- Closes the open side of a busbar surge arrester and keeps its live works in place.
- Datum: X from the middle bar, Y forwards from 10 mm behind the bars' fronts, Z inwards from the cover's outer face. Nothing may stand out past Z 0, where the next device sits.
- The open side joins these rectangles (X; Y): -113.5 to 115; 10 to 46.5. -110 to 96; 10 to 61. -110 to 78.5; 10 to 69. -110 to 71; 10 to 78. -116 to -87.5; 10 to 78. Nose -21.5 to 23.5; 69 to 102, closed above Y 100.5 by the housing's own eave. The housing's walls are 1.8 mm thick and begin at Z 1.8.
- Housing bosses for 2.2 mm screws (heads 4.2 x 1.8) end at Z 3.1. At Y 14.5: X 111, 63, 23, -17, -57, -108. Others (X, Y): 18.5, 78.5; -16.5, 78.5; 73.5, 63; -110, 71.5; 110.5, 42.
- Bars 12 x 5 at X 0, ±40, ±80. Their live clips lie at Z 2.2 to 12.6, with link and spring stacked from Y 22 (21.2 at X -80) to 24.8. Mounting pushes each clip forwards with about 20 N.
- At X 0 and ±40, a sliding blade (Z 17.2 to 18.4, Y 51 to 68.9) must stay down and its arc be boxed in. An 8 mm wide leaf stands in the middle.
- Also to be held, with the side toward the cover at the Z given: the locking slide's spring (X 90.2 to 110.2, Y 20 to 26, Z 19), earth link (X -76, Y 50, Z 14.8), earth terminal (X -99, Z 17.6) and indicator bar (Y 68 to 75.9, Z 9.8). A pane and a red plate, both at X -3 to 5 and from Z 3.3 inwards, have their rear faces at Y 98.8 and 93.5.
- Yearly need: 30,000.

One PA6-GF30 V0 moulding does the work of a lid and a set of clamps. All its ribs stand in the direction of mould opening.

The plate is 1.8 mm thick, too thin to sink a 1.8 mm screw head. Pads 6.6 mm across thicken it to 3.1 mm at each screw, which leaves 1.2 mm under the head and puts the head 0.1 mm below the face.

Shelves under and over each clip's stack, with 0.3 mm of play, take the push of the bars. Beside each bar the foot carries a 1.4 mm sole and a 1.3 mm wall that runs on inside, so the clip is shielded from fingers and from the screws.

Over each blade two cheeks reach to Z 17.0, 0.2 mm short of it. They stand 1 mm clear of the leaf on each side and, with a roof rib, box in the arc.

The model, in FreeCAD:

```python
"""Cover."""

import math

import FreeCAD as App
import Part
from FreeCAD import Vector

WALL, RIB, DRAFT, CORNER, EDGE = 1.8, 1.5, 0.6, 1.5, 1
PLAY, FIT = 0.2, 0.3  # round moulded pieces, and round the soldered works
PITCH = 40
BAR_W = 12
BARS = [k * PITCH for k in (2, 1, 0, -1, -2)]
NEUTRAL, *PHASES, EARTH = BARS
NEAR, FAR, BASE, SHOULDER, TOP = -116, 115, 10, 78, 102
BODY_W = 29.5
NOSE = 45
NOSE_X = 1
NOSE_EAVE = 1.5
LOW_STEP, BAY_STEP, LEDGE_STEP = 46.5, 61, 69
SHOULDER_END, LEDGE_END, BAY_END = 71, 78.5, 96
TERMINAL_END, PRONG_FACE, ENTRY_FACE = -87.5, -110, -113.5
COVER_SKIRT = 8
SKIRT_END = -112
FLOOR = BODY_W - WALL
CEILING = SHOULDER - WALL
BLOCKS = [  # x0, x1, y0, y1
    (ENTRY_FACE, FAR, BASE, LOW_STEP),
    (PRONG_FACE, BAY_END, BASE, BAY_STEP),
    (PRONG_FACE, LEDGE_END, BASE, LEDGE_STEP),
    (PRONG_FACE, SHOULDER_END, BASE, SHOULDER),
    (NOSE_X - NOSE / 2, NOSE_X + NOSE / 2, LEDGE_STEP, TOP),
    (NEAR, TERMINAL_END, BASE, SHOULDER),
]
WINDOW_Z = 11.5
FOOT_IN, FOOT_OUT, FOOT_LEAD, FOOT_WINDOW = BAR_W / 2 + 0.3, 13, (2, 4), (8.9, 11.3)
FOOT_WALL, FOOT_SOLE = 1.3, 1.4
SLOT = (4.5, 13.3)
SCREW_D = 2.2
COUNTERBORE = 4.8
HEAD_Z = 1.9
PAD_D = 6.6
PAD_Z = 3.1
LIP = 1
COVER_RIB = 1.2
BASE_SCREWS = [(x, 14.5) for x in (111, *(bar - 17 for bar in BARS[:4]), -108)]
NOSE_SCREWS = [(NOSE_X + side * 17.5, 78.5) for side in (1, -1)]
LEDGE_SCREW, END_SCREW, CORNER_SCREW = (73.5, 63), (-110, 71.5), (110.5, 42)
SCREWS = [*BASE_SCREWS, *NOSE_SCREWS, LEDGE_SCREW, END_SCREW, CORNER_SCREW]
SLIDE_Y = (17.1, 19.8)
SLIDE_Z = (13, FLOOR - PLAY)
LATCH_SPRING, LATCH_SPRING_Y, LATCH_SPRING_Z = dict(wire=0.8, outer=6, active_coils=12, free_length=26, fitted_length=20), 23, 22
LINK_T = 1.2
EARTH_T = 2
LINK_Y = 22
PHASE_LINK_W = 9
VARISTOR_T = 5
VARISTOR_Y = 50
ELECTRODE_T = 0.8
EARTH_TUBE = (24, 9)
EARTH_TUBE_X = -76
LEAF_W = 8
CONTACT_T = 0.8
CONTACT_Z = (2.2, 12.6)
BACKING_T = 0.8
SOLDER, STACK_PLAY = 0.1, 0.5  # a varistor hangs on its carrier's deck, and its tolerance ends in the room behind it
NEUTRAL_Z = FLOOR - STACK_PLAY - LINK_T  # the stack, from the floor toward the cover
VARISTOR_Z = NEUTRAL_Z - SOLDER - VARISTOR_T
PLATE_Z = VARISTOR_Z - SOLDER - ELECTRODE_T
DECK_Z = PLATE_Z - RIB
LINK_Z = DECK_Z - LINK_T
EARTH_TUBE_Z = NEUTRAL_Z - SOLDER - EARTH_TUBE[1]
EARTH_Z = EARTH_TUBE_Z - SOLDER - EARTH_T
BRIDGE_Y = LINK_Y + LINK_T
CELL_Y = BRIDGE_Y + CONTACT_T + BACKING_T + FIT
CARRIER_W = PITCH - 0.3
TRIP_PLAY = 1
BLADE_T = 1.2
BLADE_Y = 51
BLADE_PLAY = 0.1
TROUGH = (67.7, 74)
FLAG = (11, 1.4, 8)
INDICATOR_Y = (68, CEILING - 0.3)
INDICATOR_Z = (9.8, 11.8)
CARD_X = (-3, 5)
PANE_Y = 98.8
RED_Y = 93.5
CELL_X = CARRIER_W / 2 - RIB
BLADE_Z = DECK_Z - BLADE_PLAY - BLADE_T
TERMINAL_X = -99
TERMINAL_Z = 24.3
CAGE_W = 13.4
CAGE_Y = 22.2
TONGUE_Y = 31
CLAMP_L = 20
CLAMP_Y = TONGUE_Y + EARTH_T + CLAMP_L


def about(x, y, length, width):
    """The rectangle round a middle."""
    return x - length / 2, x + length / 2, y - width / 2, y + width / 2


def discs(places, d, z0, z1):
    """Cylinders from z0 to z1."""
    return [Part.makeCylinder(d / 2, z1 - z0, Vector(x, y, z0)) for x, y in places]


def flat(rectangles, z0, z1):
    """Boxes on rectangles (x0, x1, y0, y1), from z0 to z1."""
    return [
        Part.makeBox(abs(x1 - x0), abs(y1 - y0), z1 - z0, Vector(min(x0, x1), min(y0, y1), z0))
        for x0, x1, y0, y1 in rectangles
    ]


def drafted(rectangles, z0, z1):
    """The same, narrowing toward z1 by the mould's draft."""
    d = (z1 - z0) * math.tan(math.radians(DRAFT))
    solids = []
    for x0, x1, y0, y1 in rectangles:
        x0, x1 = sorted((x0, x1))
        # A wedge narrows along y, so it is made lying down and then stood up
        wedge = Part.makeWedge(x0, z0, -y1, -y1 + d, x0 + d, x1, z1, -y0, -y0 - d, x1 - d)
        solids.append(wedge.rotated(Vector(0, 0, 0), Vector(1, 0, 0), 90))
    return solids


def outline(z0, z1, inset=0):
    """The case's side outline, or a line inside it, from z0 to z1."""
    blocks = flat([(x0 + inset, x1 - inset, y0 + inset, y1 - inset) for x0, x1, y0, y1 in BLOCKS], z0, z1)
    side = blocks[0].multiFuse(blocks[1:]).removeSplitter().Solids[0]

    def quarters(p):
        return sum(side.isInside(p + Vector(a, b, 0), 1e-6, False) for a in (-1, 1) for b in (-1, 1))

    upright = [e for e in side.Edges if e.BoundBox.ZLength > (z1 - z0) / 2]
    return side.makeFillet(EDGE if inset else CORNER, [e for e in upright if quarters(e.CenterOfMass) == 1])


def feet(*sides):
    """The feet beside each bar, with lead-in and window."""
    corners = [(FOOT_IN, BASE + WALL), (FOOT_IN, FOOT_LEAD[1]), (FOOT_IN + FOOT_LEAD[0], 0), (FOOT_OUT, 0), (FOOT_OUT, BASE + WALL)]
    row = []
    for side in sides:
        for bar in BARS:
            points = [Vector(bar + side * x, y, 0) for x, y in corners][::side]
            foot = Part.Face(Part.makePolygon(points + points[:1])).extrude(Vector(0, 0, WALL))
            window = (bar + side * FOOT_WINDOW[0], bar + side * FOOT_WINDOW[1], FOOT_LEAD[1], BASE)
            row.append(foot.cut(flat([window], -1, WALL + 1)[0]))
    return row


def side_plate():
    """The cover's plate with its rounded edge; the top strip is the eave of the housing's nose."""
    skirt = flat([(NEAR, SKIRT_END + 1, COVER_SKIRT, BASE + WALL)], 0, WALL)[0]
    plate = outline(0, WALL).fuse(skirt).removeSplitter().Solids[0]
    return plate.makeFillet(EDGE, [e for e in plate.Edges if e.CenterOfMass.z < 0.01])


def counterbores():
    """The cover's screw holes; the counterbore at the far corner is open."""
    return [
        *discs(SCREWS, COUNTERBORE, 0, HEAD_Z),
        *flat([(CORNER_SCREW[0] - 1, FAR, CORNER_SCREW[1] - 1, LOW_STEP)], 0, HEAD_Z),
        *discs(SCREWS, SCREW_D + 0.3, HEAD_Z, PAD_Z),
    ]


eave = flat([(NOSE_X - NOSE, NOSE_X + NOSE, TOP - NOSE_EAVE - 0.1, TOP + 1)], -1, WALL + 1)[0]
plate = side_plate().cut(eave)
pieces = feet(1, -1)

# Each foot shields a contact's limb with a sole and a wall, which runs on inside and parts it from the screws and its neighbours
sole, inner = FOOT_IN + FOOT_LEAD[0], FOOT_OUT - FOOT_WALL
shields = [(bar + side * x, bar + side * FOOT_OUT, 0, y) for bar in BARS for side in (1, -1) for x, y in ((sole, FOOT_SOLE), (inner, CELL_Y - FIT))]
pieces += drafted(shields, WALL, SLIDE_Z[0] - PLAY)

# Lip, open at the contacts, and screw pads
gaps = [(bar + side * SLOT[0], bar + side * (inner + PLAY), BASE, SLIDE_Y[0]) for bar in BARS for side in (1, -1)]
lip = outline(WALL, PAD_Z, WALL + PLAY).cut([outline(WALL, PAD_Z, WALL + PLAY + LIP), *flat(gaps, WALL, PAD_Z)])
pieces += lip.Solids + discs(SCREWS, PAD_D, WALL, PAD_Z)

# Shelves under and over the contacts; the upper ones shut the cells' floors
under = [about(bar, BRIDGE_Y - (EARTH_T if bar == EARTH else LINK_T) - FIT - COVER_RIB / 2, PHASE_LINK_W, COVER_RIB) for bar in BARS]
over = {bar: about(bar, CELL_Y + RIB / 2, PHASE_LINK_W, RIB) for bar in BARS}
webs = [about(bar, CELL_Y + 2.5, COVER_RIB, 5) for bar in (NEUTRAL, EARTH)]

# A roof on each cell and two cheeks, which hold the blade on its deck and box the arc in; a tongue laps each side wall
roof, wide = TROUGH[0] - 0.5, CELL_X - FIT
cheeks = [(bar + side * (LEAF_W / 2 + TRIP_PLAY), bar + side * (LEAF_W / 2 + TRIP_PLAY + COVER_RIB), BLADE_Y, roof) for bar in PHASES for side in (1, -1)]
laps = [(bar + side * (wide - COVER_RIB), bar + side * wide, CELL_Y + RIB + FIT, roof) for bar in PHASES for side in (1, -1)]
for ribs, z in (
    ([*under, over[NEUTRAL], over[EARTH], *webs], CONTACT_Z[1]),
    ([over[bar] for bar in PHASES], LINK_Z - FIT),
    (cheeks + [(bar - wide, bar + wide, roof - COVER_RIB, roof) for bar in PHASES], BLADE_Z - PLAY),
    (laps, WALL + 3),
    # Ribs that hold the slide's spring, earth link, terminal, indicator bar, pane and red plate
    ([about(NEUTRAL + PITCH / 2, LATCH_SPRING_Y, BAR_W / 2, COVER_RIB)], LATCH_SPRING_Z - LATCH_SPRING["outer"] / 2 - PLAY),
    ([about(EARTH_TUBE_X, VARISTOR_Y, BAR_W, COVER_RIB)], EARTH_Z - STACK_PLAY),
    ([(TERMINAL_X - COVER_RIB / 2, TERMINAL_X + COVER_RIB / 2, CAGE_Y, CLAMP_Y)], TERMINAL_Z - CAGE_W / 2 - PLAY),
    ([(bar + side * PITCH / 3, bar + side * (PITCH / 3 + COVER_RIB) if side > 0 else bar - PITCH / 3 + COVER_RIB, roof - PLAY, INDICATOR_Y[1] - 1) for bar in PHASES for side in (1, -1)], INDICATOR_Z[0] - FIT),
    ([(*CARD_X, y - 0.1 - COVER_RIB, y - 0.1) for y in (PANE_Y, RED_Y)], WINDOW_Z - FLAG[2] / 2 - 0.5),
):
    pieces += drafted(ribs, WALL, z)

cover = plate.multiFuse(pieces).removeSplitter()
cover = cover.cut(counterbores()).removeSplitter()

result = cover
Part.show(result)
```
